Two upright steel posts carry the figure of a 10.6 kg waiter robot. This plate ties the foot of each post to the deck. One pattern must serve left and right.

Take the post's axis as datum, with "inboard" toward the robot's middle.
- The post's foot is a turned steel spigot, 20 mm in diameter, standing on the deck and permanently joined to the plate.
- The deck is 4 mm steel with 5.5 mm holes 9 mm inboard and 21 mm outboard, each at 30 mm ahead and 17 mm behind.
- The battery's side stands 17 mm inboard. The plate's edge backs a foam strip there, 40 mm long and 6 mm high, pressed to 2 mm.

Worst load: 6 N m fore and aft, when a push is about to tip the loaded robot forward. Indoors, dry. 40 a year.

Flat, weldable and needed in pairs: that points to laser-cut S235, the same family of steel as the spigot. The plate is 43 x 62 mm with a 20.2 mm hole, so the spigot drops in with 0.1 mm all round and is welded from above.

Thickness comes from the thread. The four holes are tapped M5 right through 6 mm, so screws come up from under the deck and no nuts are needed beside the battery. Tapped through, the plate also works turned over, which makes left and right the same part.

Strength is ample. The full 6 N m across the 43 mm width beside the spigot gives 6,000 / (43 x 6²/6) = 23 MPa.

The inboard edge lies 15 mm from the axis. That leaves the 2 mm that the pressed foam needs, so the plate also keeps the battery from sliding sideways.

The model, in FreeCAD:

```python
"""Post flange."""

import FreeCAD as App
import Part
from FreeCAD import Vector

BATTERY = (94, 151, 65)
LINER_FITTED = 2
POST_X = 64
POST_D = 20
FLANGE, FLANGE_T = (BATTERY[0] / 2 + LINER_FITTED - POST_X, 28, -38, 24), 6  # edges from the post's axis
FLANGE_HOLES = [(x, y) for x in (-9, 21) for y in (-30, 17)]


def flange_blank():
    x0, x1, y0, y1 = FLANGE
    plate = Part.makeBox(x1 - x0, y1 - y0, FLANGE_T, Vector(x0, y0, 0))
    corners = [e for e in plate.Edges if e.BoundBox.ZLength > FLANGE_T / 2]
    plate = plate.makeFillet(4, corners)
    return plate.cut(Part.makeCylinder(POST_D / 2 + 0.1, FLANGE_T))


holes = [Part.makeCylinder(2.5, FLANGE_T, Vector(x, y, 0)) for x, y in FLANGE_HOLES]  # M5

result = flange_blank().cut(holes)
Part.show(result)
```
